- Datum: the line through the two wheel axles of a small tracked robot, 45 mm apart and fixed, with no adjuster.
- Wheels: smooth drums 17 mm across, 14.0 mm wide between square flanges 1.5 mm high. One is driven.
- Needed drive: 0.7 N a track, for a turn on the spot, a 15° ramp and the idler's drag together. The whole robot weighs up to 170 g.
- The robot's belly is 6.6 mm below the datum and should clear the desk by 5 mm. A fixed filler between the wheels reaches 6 mm below the datum and 5.2 above. At the ends there is room to 17.5 mm from each axle.
- It must grip desks without marking them, and be changed by hand.
- Dry classrooms, dust, 10 to 35 °C. 600 a year.

With fixed axles and smooth drums, the band has to make its own tension. It is moulded 140.3 mm long inside and runs on a path of 143.4, so it is stretched about 2%, or 2.1% at the middle of its thickness. Its section is 13.6 x 1.9 mm. At a modulus near 3 MPa, each run pulls 25.8 × 0.021 × 3 = 1.6 N. With friction of 0.5 over half a turn that passes about 2.1 N, three times the need.

Silicone of 55 Shore A grips a desk, leaves no marks and stretches over the flanges by hand. The band has square edges and 0.2 mm of play a side, so the flanges guide it. It is 0.4 mm thicker than they are high, so its outer face stands clear of them.

Twenty lugs, 2.5 mm high, lift the belly clear. Their ends are bevelled from 10.8 to 8 mm. The mould parts on the band's middle plane and opens along the axles. The bevels give no draft that way: the band's inside and outside and the lugs' flanks run straight along the axles, up to 6.8 mm deep in each half, and the soft silicone is peeled out by hand.

The part in CadQuery (millimetres):

```python
"""Track."""

import math
import cadquery as cq

AXLE_Z = 12.6
BAND_W, BAND_T, BAND_R, BAND_CENTRES = 13.6, 1.9, 8.2, 44.4  # drawn as moulded, sunk in the drums; fitted, it is stretched 2% and pulls 1.6 N
LUGS, LUG_L, LUG_FOOT, LUG_TOP, FIRST_LUG = 20, 4.6, 10.8, 8, 3.2
SIDES = [cq.Location((0, 0, 0), (0, 0, 1), angle) for angle in (0, 180)]


def lug_places():
    """Evenly spaced along the middle of the band, from the top of the rear wheel forward."""
    radius = BAND_R + BAND_T / 2
    pitch = (2 * BAND_CENTRES + 2 * math.pi * radius) / LUGS
    for k in range(LUGS // 2):
        run = FIRST_LUG + k * pitch
        x = BAND_CENTRES / 2 - min(run, BAND_CENTRES)
        place = cq.Location((x, 0, 0), (0, 0, 1), math.degrees(max(run - BAND_CENTRES, 0) / radius))
        yield from (side * place for side in SIDES)


def make_track():
    """An endless band about z, smooth inside and square at its edges, with lugs that are bevelled at both ends."""
    back = BAND_R + BAND_T
    lug = (
        cq.Workplane("YZ")
        .polyline([(BAND_R, -LUG_FOOT / 2), (back, -LUG_FOOT / 2), (AXLE_Z, -LUG_TOP / 2), (AXLE_Z, LUG_TOP / 2), (back, LUG_FOOT / 2), (BAND_R, LUG_FOOT / 2)])
        .close()
        .extrude(LUG_L / 2, both=True)
    )
    track = cq.Workplane("XY").slot2D(BAND_CENTRES + 2 * back, 2 * back).extrude(BAND_W / 2, both=True)
    for place in lug_places():
        track = track.union(cq.Workplane(obj=lug.val().moved(place)))
    envelope = (
        cq.Workplane("XY")
        .slot2D(BAND_CENTRES + 2 * AXLE_Z, 2 * AXLE_Z)
        .extrude(BAND_W, both=True)
        .cut(cq.Workplane("XY").slot2D(BAND_CENTRES + 2 * BAND_R, 2 * BAND_R).extrude(BAND_W, both=True))
    )
    return track.intersect(envelope, clean=True)


result = make_track()
```
